Two joints of our robot have a pinion on a keyed motor shaft, and each needs something to keep the pinion from creeping off the end. That's this part.

The shaft is 22 mm in diameter with an M6 thread in its end. The pinion stands 0.5 mm past the shaft. Its keyway reaches 13.7 mm from the axis, and its tooth roots start at 21.5 mm. An M6 cap screw, head 6 mm high, clamps the lot. The gear room's roof is 11.5 mm beyond the pinion's end, and nothing may rub there at 5000 rpm. The teeth are straight, so there is hardly any axial force, but there is vibration and grease. 800 a year.

A plain disc does this. It has to bear on the pinion and not on the shaft, and the 0.5 mm step sees to that.

I make it 28 mm in diameter. That gives a 3 mm ring of contact round the 22 mm bore, just covers the end of the keyway at 13.7 mm, and stays well inside the tooth roots. The hole is 6.6 mm for the M6 screw. At 3 mm thick, with the 6 mm head on top, it leaves 2.5 mm to the roof.

The load is only the screw's clamping, but the disc spans the 22 mm bore, so that clamping has a limit. The head presses at a radius of 5 mm and the pinion holds at 11 mm, so 3 mm of S235 dishes at about 2π × 235 × 3²/4 × (14 − 3.3)/(11 − 5) = 5,900 N. An M6 of class 8.8 at its full 10 N m pulls about 10,000 N, and would bend the disc down toward the shaft. So the screw gets only 3 N m, about 2,500 N, which is ample with hardly any axial force, and thread locker on a degreased thread holds it against the vibration. At that torque S235 sheet is enough. Laser cutting makes the outline and the hole in one step, without tooling, and zinc plating keeps it clean in storage.

The model, in FreeCAD:

```python
"""Large end washer."""

import FreeCAD as App
import Part
from FreeCAD import Vector

CLEARANCE = {3: 3.4, 4: 4.5, 5: 5.5, 6: 6.6, 8: 9, 10: 11, 12: 13.5}

# J1 motor
SHAFT = 22
END_SCREW = 6

END_WASHER_T = 3

washer = Part.makeCylinder((SHAFT + 6) / 2, END_WASHER_T)
hole = Part.makeCylinder(CLEARANCE[END_SCREW] / 2, END_WASHER_T + 2, Vector(0, 0, -1))

result = washer.cut(hole)
Part.show(result)
```
